This beam carries one slope of a solar rack's frame. Measure along it from its middle, positive downhill.

- Above: four rails cross at ±422.5 and ±1,247.5 mm. Each is held by M8 bolts 39 mm to either side. On one beam in six, an earthing lug sits 75 beyond the lowest rail and reaches 24 further.
- Bolts go into tilt-in nuts, 26.4 wide and 12 high, with wings rising at 20 degrees. They need a 22 mm mouth under 4 mm lips, guide walls 27 apart down to 13, and a floor at 23.
- Below: brackets at -1,140.9, -878.8, 113.4 and 859.5. Their clamps hook a foot 58 mm wide with edge beads 2.5 wide and 6.5 high. An ST6.3 screw comes up through each bracket's centre.

Wind lifts each rail with up to 3.9 kN. Outdoors, 25 years, carried by hand; 12,000 a year.

Nut channel above, beaded foot below and a stiff box between them: one hollow extrusion in 6061-T6 gives all three, so the beam needs only sawing, four pilot holes and anodising.

The worst place is the bracket at 859.5. The lowest rail pulls 388 mm beyond it: 3.9 kN x 388 = 1.5 kN m. A section 80 mm high and 44 wide has a modulus of about 15,800 mm³, so it sees 96 MPa in bending, against a yield of 240.

The side walls are 2 mm. Metal goes where clamps pull instead: 4 mm in the sole and 3.5 mm beside the channel's floor. The length is 2,700 mm, as the earthing lug reaches to 1,346.5 and the end lies at 1,350.

The 5.6 mm pilots let the tapping screws cut their own thread in the sole. They fix each bracket's place and keep it from sliding.

CAD program (CadQuery, mm):

```python
"""Rafter. A stop screw in the sole places each T-joint, bonds it and keeps it from sliding."""

from math import cos, radians, sin, sqrt, tan
import cadquery as cq

TILT = 10
POST_X = 2450  # outer posts, each over the middle of its block
ROW_GAP = 20
RIDGE_GAP = 30
BLOCK_H = 600
OUTER_POST_SPAN = 920
OUTER_STRUT_SPAN = 1245
CENTRE_STRUT_SPAN = 1395
RIDGE_SPAN = 960
FOOT_PITCH = 65
FOOT_BOLT_H = 65
JOINT_DROP = 60
MOUTH, LIP_T, CHANNEL_H = 22, 4, 23  # every clamp bolt reaches 8.5 or more into a nut that lies on the floor
LIP_UNDERCUT = 20  # degrees: the nut's wings centre on the lips and draw them together
NUT_SEAT, NUT_SEAT_RUN = 27, 3  # its walls keep the nut square at every height, from the floor to the lips
SOLE_W, BEAD_W, BEAD_H = 58, 2.5, 6.5
NUT_H = 12
NUT_EDGE = 2
NUT_SEAT_H = CHANNEL_H - NUT_H + NUT_EDGE
RAFTER_L, RAFTER_W, RAFTER_H = 2700, 44, 80
RAIL_H = 90
RAFTER_SOLE_T, RAFTER_WALL, RAFTER_CHANNEL_WALL = 4, 2, 3.5  # sole and channel take the clamps' pull under uplift
STOP_PILOT = 5.6
CLIP_T = 0.5
MODULE_L = 1650
MODULE_H = 35
MODULE_SEAT = -MODULE_H
RAIL_TOP = MODULE_SEAT - CLIP_T
RAIL_SOLE = RAIL_TOP - RAIL_H
RAFTER_TOP = RAIL_SOLE - CLIP_T
RAFTER_SOLE = RAFTER_TOP - RAFTER_H
JOINT_LEVEL = RAFTER_SOLE - JOINT_DROP
SIN, COS = sin(radians(TILT)), cos(radians(TILT))
FOOT_Z = BLOCK_H + FOOT_BOLT_H
POST_S = (POST_X - RIDGE_GAP / 2 - JOINT_LEVEL * SIN) / COS
RIDGE_Z = FOOT_Z + OUTER_POST_SPAN + POST_S * SIN - JOINT_LEVEL * COS
RAFTER_S = MODULE_L + ROW_GAP / 2


def both_halves(half):
    """A symmetric outline from its right half, which runs upward."""
    return [*half, *((-u, *rest) for u, *rest in reversed(half))]


def sole(wall_at, thickness):
    """The beaded foot that a clamp hooks over."""
    edge = SOLE_W / 2
    return [(edge, 0, 0.5), (edge, BEAD_H, 0.5), (edge - BEAD_W, BEAD_H, 0.5), (edge - BEAD_W, thickness), (wall_at, thickness)]


def undercut(width):
    """How far the lips' underside has risen from the mouth, at that width."""
    return (width - MOUTH) / 2 * tan(radians(LIP_UNDERCUT))


def channel(top, upper_half, floor_half):
    """Undercut lip, nut seat, and the wider room below in which the nut tilts."""
    lip, under = MOUTH / 2, top - LIP_T
    return [(lip, top, 0.5), (lip, under), (NUT_SEAT / 2, under + undercut(NUT_SEAT)), (NUT_SEAT / 2, top - NUT_SEAT_H),
            (upper_half, top - NUT_SEAT_H - NUT_SEAT_RUN), (floor_half, top - CHANNEL_H, 1)]


RAFTER_INSIDE, RAFTER_CHANNEL = RAFTER_W / 2 - RAFTER_WALL, RAFTER_W / 2 - RAFTER_CHANNEL_WALL
RAFTER_SECTION = both_halves([*sole(RAFTER_W / 2, RAFTER_SOLE_T), (RAFTER_W / 2, RAFTER_H, 2), *channel(RAFTER_H, RAFTER_CHANNEL, RAFTER_CHANNEL)])
BESIDE_SEAT = [(NUT_SEAT / 2 + RAFTER_WALL, LIP_T), (RAFTER_INSIDE, LIP_T), (RAFTER_INSIDE, NUT_SEAT_H), (NUT_SEAT / 2 + RAFTER_WALL, NUT_SEAT_H - RAFTER_WALL / 2)]
RAFTER_VOIDS = [both_halves([(RAFTER_INSIDE, RAFTER_SOLE_T, 1), (RAFTER_INSIDE, RAFTER_H - CHANNEL_H - RAFTER_WALL, 1)]),
                *([(way * u, RAFTER_H - depth, 1) for u, depth in BESIDE_SEAT[::-way]] for way in (-1, 1))]


def profile(length, corners):
    """An extrusion that lies along x, centred on the origin; a corner's third number is its radius."""
    body = cq.Workplane("YZ").workplane(offset=-length / 2).polyline([c[:2] for c in corners]).close().extrude(length)
    for u, v, radius in (c for c in corners if len(c) == 3):
        body = body.edges(cq.selectors.NearestToPointSelector((0, u, v))).fillet(radius)
    return body


def joint_s(foot_x, span, way):
    """Where a strut from foot_x meets the line of the joint bolts, down (1) or up (-1) the slope."""
    dx, dz = foot_x - RIDGE_GAP / 2, FOOT_Z - RIDGE_Z
    along, square = dx * COS - dz * SIN, dx * SIN + dz * COS - JOINT_LEVEL
    return along + way * sqrt(span**2 - square**2)


RIDGE_JOINT_S = POST_S - (POST_X - RIDGE_SPAN / 2) / COS
LEGS = {"Centre strut": (FOOT_PITCH, joint_s(FOOT_PITCH, CENTRE_STRUT_SPAN, 1), CENTRE_STRUT_SPAN),
        "Outer strut": (POST_X - FOOT_PITCH, joint_s(POST_X - FOOT_PITCH, OUTER_STRUT_SPAN, -1), OUTER_STRUT_SPAN),
        "Outer post": (POST_X, POST_S, OUTER_POST_SPAN)}  # x of the foot bolt, s of the joint, span
JOINT_S = [RIDGE_JOINT_S, *(s for _, s, _ in LEGS.values())]
STOPS_IN_RAFTER = [(s - RAFTER_S, 0) for s in JOINT_S]

rafter = profile(RAFTER_L, RAFTER_SECTION)
for void in RAFTER_VOIDS:
    rafter = rafter.cut(profile(RAFTER_L, void))
rafter = rafter.cut(cq.Workplane("XY").pushPoints(STOPS_IN_RAFTER).circle(STOP_PILOT / 2).extrude(2 * RAFTER_SOLE_T))

result = rafter
```
